Needed: the clockwise propeller, seen from above, for a toy quadcopter that flies indoors. Heights count from the motor's front face.

- Shaft: 1 mm, ending at 5 mm.
- A fixed cap round the shaft ends at 0.9 mm and has a 3.2 mm hole. A parent must be able to prise the propeller off with a fork over that cap and push a new one on by hand.
- It turns in a round duct of 46 mm.
- Lift: 17.5 g at 31,000 rpm, on no more than 0.7 mN m. Top speed is 39,000 rpm on a full cell.
- It hits furniture and floors.
- Each toy has two fitted and two spare, so 400,000 a year.

PP bends in a crash where a stiffer plastic would snap, and it moulds in one shot with the hub.

Two blades span 41 mm and leave 2.5 mm to the duct. The blade angle falls from 29° at the hub to 12° at the tip, because the tip moves faster through the same downwash. The lift is my estimate and needs a test stand.

At 39,000 rpm a blade of about 0.07 g, centred 11 mm out, pulls with 13 N. Over some 2.8 mm² at the root that is under 5 MPa.

The bore is 0.97 mm, a press fit on the shaft. It is 2.6 mm deep and stops on the shaft's end, which sets the height without a gauge. The hub then sits 1.5 mm over the cap. A 2.8 mm neck under the 3.8 mm hub gives the fork a shoulder to lift.

The model, in build123d:

```python
"""Red propeller. z = 0 is the hub's underside, 2.4 mm over the motor's front face; CAP_CEILING, MOTOR_Z and HUB_Z are heights over the floor that the toy stands on."""

import math
from build123d import *

THIN = 0.8
CAP_CEILING = 20.6
SHAFT_OUT = 5
MOTOR_Z = 20.5  # its front face
HUB_Z = CAP_CEILING + THIN + 1.5  # room for a prying fork over the cap
HUB_D, HUB_H, HUB_BORE, NECK_D, NECK_H = 3.8, 5.2, 0.97, 2.8, 1.2
BLADE_PLANE = 2.7  # over the hub's underside
PROP_SECTIONS = [(1, 2.3, 29, 1.4), (3, 3.2, 29, 1.2), (6, 4.9, 26, 1), (9.5, 6, 22, 0.9), (13, 6.3, 18, 0.9), (16, 5.9, 15, 0.9),
                 (18.3, 5, 14, 0.85), (19.8, 3.6, 13, 0.8), (20.5, 1.7, 12, 0.75)]  # (radius, chord, blade angle, thickness)
PROP_EDGE, PROP_CAMBER = 0.5, 0.08


def polar(radius, angle, across=0):
    """The point that lies so far along a direction and so far to its left."""
    c, s = math.cos(math.radians(angle)), math.sin(math.radians(angle))
    return round(radius * c - across * s, 4), round(radius * s + across * c, 4)


def turned(profile):
    """A solid of revolution about z from (radius, height) points."""
    with BuildPart() as solid:
        with BuildSketch(Plane.XZ):
            Polygon(*profile, align=None)
        revolve(axis=Axis.Z)
    return solid.part


def blade_line(chord, angle, rise=0.0, hand=1):
    """Leading edge, middle and trailing edge of a blade's camber line, lifted by rise."""
    y, z = polar(chord / 2, angle)
    return [(-hand * y, BLADE_PLANE + z + rise), (0, BLADE_PLANE + PROP_CAMBER * chord + rise), (hand * y, BLADE_PLANE - z + rise)]


hand = 1

with BuildPart() as blade:
    for radius, chord, angle, thick in PROP_SECTIONS:
        back, face = ([blade_line(chord, angle, s * t / 2, hand)[k] for k, t in enumerate((PROP_EDGE, thick, PROP_EDGE))] for s in (1, -1))
        with BuildSketch(Plane.YZ.offset(radius)):
            with BuildLine():
                Spline(*back)
                Line(back[2], face[2])
                Spline(*reversed(face))
                Line(face[0], back[0])
            make_face()
    loft()
with BuildPart() as prop:
    add(turned([(0, 0), (NECK_D / 2, 0), (NECK_D / 2, NECK_H), (HUB_D / 2, NECK_H + 0.4), (HUB_D / 2, HUB_H), (0, HUB_H)]))
    fillet(prop.edges().sort_by(Axis.Z)[-1], 1.4)
    with PolarLocations(0, 2):
        add(blade.part)
    deep, r = MOTOR_Z + SHAFT_OUT - HUB_Z, HUB_BORE / 2
    add(turned([(0, 0), (r + 0.3, 0), (r, 0.3), (r, deep), (0, deep)]), mode=Mode.SUBTRACT)  # presses on a 1 mm shaft and stops on its end

result = prop.part
```
